The cover closes an SFP+ cable plug and supports its release from below. Datum: x rearward from the cage's mouth, z up from the nose face that this part forms.

- Nose 13.55 wide. The base joins at z = 3.1; its nose floor, 0.8 thick, ends at x = -37.4. Only two M1.6 screws, at (-2.2, ±4.2), heads sunk.
- Card's near face z = 5.3, ending at x = -19.3.
- Latch feet: 1.2 round, at x = 2.4, z = 1.05, y = ±3.6 to 5.8, swinging 1.8 rearward. Slider hooks round them reach z = -0.6.
- Slider cheeks: y = ±5.14 to 5.6, lower edge z = 6, with a heel at x = 7.2. They must stop after 1.8, under 12.5 N.
- Boot: flange 9.8 wide, x = 5.5 to 7.2, z = -0.7 to 6; neck behind it 7.6 wide. It must not pull out.
- Cable: 4.2 round, its middle at z = 3.1. Its crimped copper ferrule, 4.8 round, x = -11 to -7, is flattened by 0.25 between cover and base, and must hold against a 90 N pull.
- Shield collar: 0.05 sheet round the nose from x = -10.3, with spring leaves reaching x = -0.5, in a band 0.15 deep.
- Two return springs for the slider: 2 round, x = 3.7 to 9.3, at y = ±4, z = 7.1, kept in from below.
- Outside the cage, at most 14 wide.
- Straight-opening tool; 200,000 a year.

Two screws sit near the rear, so the front needs another hold. A hook 11.2 mm wide reaches 1.2 mm over the base's nose floor; the cover hooks in and swings shut.

The part is a nickel-plated zinc die casting, and its inside details all open toward the joint. Two towers do several jobs. Their front faces at x = 7.3 stand behind the boot's flange and overlap it by 1.0 mm on each side. Their tops at z = 5.9 carry the slider's cheeks and lie 0.2 mm under the springs. From x = 9.0 they widen to meet the heels, which gives the 1.8 mm stroke.

A ledge at z = 0.3 lies 0.15 mm under the latch's feet and limits its drop. Lanes beside it go down to z = -0.7 for the slider's hooks, so the rear block's underside is at z = -1.5, which keeps 0.8 mm of floor. Clamps end 0.1 mm short of the card. The ferrule's cradle ends in a step at x = -6.9, where the cable's way is only 4.2 round. With the base's like step it bears on 3.6 mm² of the ferrule's 0.27 mm wall, so a 90 N pull gives about 25 MPa, which the copper stands.

The part in FreeCAD (millimetres):

```python
"""SFP cover."""

import FreeCAD as App
import Part
from FreeCAD import Vector
from math import pi, radians, tan

SIDES = (1, -1)
DRAFT = 1
OUTER_DRAFT = 0.6
WALL_DRAFT = 1.3
ROOT_R = 0.3
PLAY, FIT = 0.15, 0.1  # running and locating clearances, to each side
LEG_D = 4.2
FERRULE_D = 4.8
FERRULE_L = 4
SQUEEZE = 0.25
FERRULE_H, FERRULE_W = FERRULE_D - SQUEEZE, FERRULE_D + SQUEEZE * (pi / 2 - 1)
CARD_T = 1
CARD_LIFT = 2.25
CARD_RELIEF = 0.3
SCREW_HOLE = 2
HEAD_HOLE = 3.5
HEAD_SINK = 1.4
S_W, S_H, S_TIP, S_ROOM_W = 13.55, 8.55, -47.5, 12
S_OPEN = S_TIP + 10.4
S_SPLIT = 3.1
S_LOW = -1.5
S_BLOCK = 10.8
S_BLOCK_W = 14
S_WALL = 0.8
S_SEAM, S_HOOK_L, S_HOOK_W = S_OPEN - 0.3, 1.2, 11.2  # the cover begins behind the base's nose floor, and hooks over it
S_CARD_Z = S_H - CARD_LIFT
S_CLAMPS, S_CLAMP_Y = [(S_OPEN, -34.5), (-21.2, -19.4)], 5
S_SCREWS = [(-2.2, 4.2 * s) for s in SIDES]
S_FERRULE_X = -11
S_BAY_W = 11.7
S_BAY_FRONT = 0.6
S_YOKE_ROOM = 12.1
S_WELL_Z = -0.7
S_FLANGE_X, S_FLANGE_W, S_NECK_W, S_NECK_TOP, S_TOWER_X, S_STOP_X = (5.5, 7.2), 9.8, 7.6, 6, 7.3, 9
COLLAR_R = 0.4
COLLAR_X = (-10.3, -3.9)
BAND_DEPTH = 0.15
BAND_W = S_W - 2 * BAND_DEPTH
FOOT = (2.4, 1.05)
FOOT_D = 1.2
YOKE_GAP = 7.2
S_SLIDER_W = 11.2


def across(width, centre=0):
    return centre - width / 2, centre + width / 2


def pad(x, y, z, r=0, edge=0, taper=DRAFT, pair=False):
    """A block with the plan x by y at z[0], drafted toward z[1]. r rounds its corners, edge its far edges; pair mirrors it in y."""
    height = abs(z[1] - z[0])
    inset = height * tan(radians(taper))
    a, b = (x[1] - x[0]) / 2, (y[1] - y[0]) / 2
    block = Part.makeWedge(-a, 0, -b, inset - b, inset - a, a, height, b, b - inset, a - inset)
    block.rotate(Vector(0, 0, 0), Vector(1, 0, 0), 90 if z[1] > z[0] else -90)
    block.translate(Vector(sum(x) / 2, sum(y) / 2, z[0]))
    if r:
        corners = [e for e in block.Edges if abs(e.Vertexes[0].Z - e.Vertexes[-1].Z) > 1e-4]
        block = block.makeFillet(r, corners)
    if edge:
        far = max(block.Faces, key=lambda f: abs(f.CenterOfMass.z - z[0]))
        edges = far.Edges if r else [e for e in far.Edges if abs(e.Vertexes[0].Y - e.Vertexes[-1].Y) < 1e-4]
        block = block.makeFillet(edge, edges)
    if pair:
        block = block.fuse(pad(x, (-y[1], -y[0]), z, r, edge, taper))
    return block


def pins(places, d, z, taper=DRAFT):
    """Round bosses or holes, d across at z[0] and drafted toward z[1]."""
    height = abs(z[1] - z[0])
    return Part.makeCompound([
        Part.makeCone(
            d / 2,
            d / 2 - height * tan(radians(taper)),
            height,
            Vector(x, y, z[0]),
            Vector(0, 0, z[1] - z[0]),
        )
        for x, y in places
    ])


def rod(x, d, z):
    """A cylinder along x, on the middle line at height z."""
    return Part.makeCylinder(d / 2, x[1] - x[0], Vector(x[0], 0, z), Vector(1, 0, 0))


card_face, side, ledge = S_CARD_Z - CARD_T - FIT, S_NECK_W / 2 + FIT, FOOT[1] - FOOT_D / 2 - PLAY

# Outside, with a recessed band for the collar, and rear block
cover = pad((S_TIP, COLLAR_X[0] - FIT), across(S_W), (S_SPLIT, 0), r=0.5, edge=0.3, taper=OUTER_DRAFT)
cover = cover.cut(pad((S_TIP - 1, S_SEAM + FIT), across(2 * S_W), (S_SPLIT, -1), taper=0))
cover = cover.fuse(pad((COLLAR_X[0] - 1, 1), across(BAND_W), (S_SPLIT, BAND_DEPTH), edge=COLLAR_R, taper=OUTER_DRAFT))
cover = cover.fuse(pad((0, S_BLOCK), across(S_BLOCK_W), (S_SPLIT, S_LOW), r=0.3, edge=0.2, taper=WALL_DRAFT))
cover = cover.cut(pins(S_SCREWS, HEAD_HOLE, (BAND_DEPTH, BAND_DEPTH + HEAD_SINK), taper=2 * DRAFT))

# Room for the card, the cradle that flattens the ferrule, and the leg's way
cover = cover.cut(pad((S_OPEN + 1, S_FERRULE_X), across(S_ROOM_W), (S_SPLIT, S_WALL), r=0.5, edge=0.4, taper=WALL_DRAFT))
cover = cover.cut(
    pad(
        (S_FERRULE_X - 1, S_FERRULE_X + FERRULE_L + FIT),
        across(FERRULE_W + PLAY),
        (S_SPLIT, S_SPLIT - FERRULE_H / 2),
        edge=LEG_D / 2,
        taper=WALL_DRAFT,
    )
)
cover = cover.cut(rod((S_FERRULE_X + 1, S_FLANGE_X[0]), LEG_D, S_SPLIT))

# Hook, bulkhead, card clamps and screw holes
cover = cover.fuse(pad((S_SEAM - S_HOOK_L, S_OPEN + 1), across(S_HOOK_W), (S_WALL, 2 * S_WALL), r=0.5, taper=0))
cover = cover.fuse(pad((S_OPEN, S_OPEN + 1), across(S_ROOM_W - 0.15), (S_SPLIT, card_face - CARD_RELIEF)))
for x in S_CLAMPS:
    for y, z in ((S_ROOM_W / 2 + 0.2, S_SPLIT), (S_ROOM_W / 2 - 0.05, card_face)):
        cover = cover.fuse(pad(x, (S_CLAMP_Y, y), (S_WALL, z), pair=True))
cover = cover.cut(pins(S_SCREWS, SCREW_HOLE, (S_SPLIT, 0), taper=2 * DRAFT))

# A ledge under the latch's feet, lanes for the slider's hooks, and a well for the boot
cover = cover.cut(pad((S_BAY_FRONT, S_TOWER_X), across(S_YOKE_ROOM), (S_SPLIT, ledge), taper=WALL_DRAFT))
cover = cover.cut(
    pad(
        (S_BAY_FRONT + FIT, S_TOWER_X - FIT),
        (YOKE_GAP / 2 + 0.8, S_SLIDER_W / 2 + 0.2),
        (ledge, S_WELL_Z),
        pair=True,
    )
)
cover = cover.cut(pad((S_FLANGE_X[0] - 0.2, S_TOWER_X - FIT), across(S_SLIDER_W), (ledge, S_WELL_Z)))
cover = cover.cut(pad((S_FLANGE_X[0], S_BLOCK + 1), across(2 * side), (S_SPLIT, S_WELL_Z), edge=ROOT_R))

# Two towers hold the boot's flange and the springs, and carry and stop the slider
for x, y in ((S_TOWER_X, S_FLANGE_W / 2), (S_STOP_X, S_BAY_W / 2 - FIT)):
    cover = cover.fuse(pad((x, S_BLOCK - 0.05), (side, y), (S_SPLIT, S_NECK_TOP - FIT), pair=True))

result = cover.removeSplitter()
Part.show(result)
```
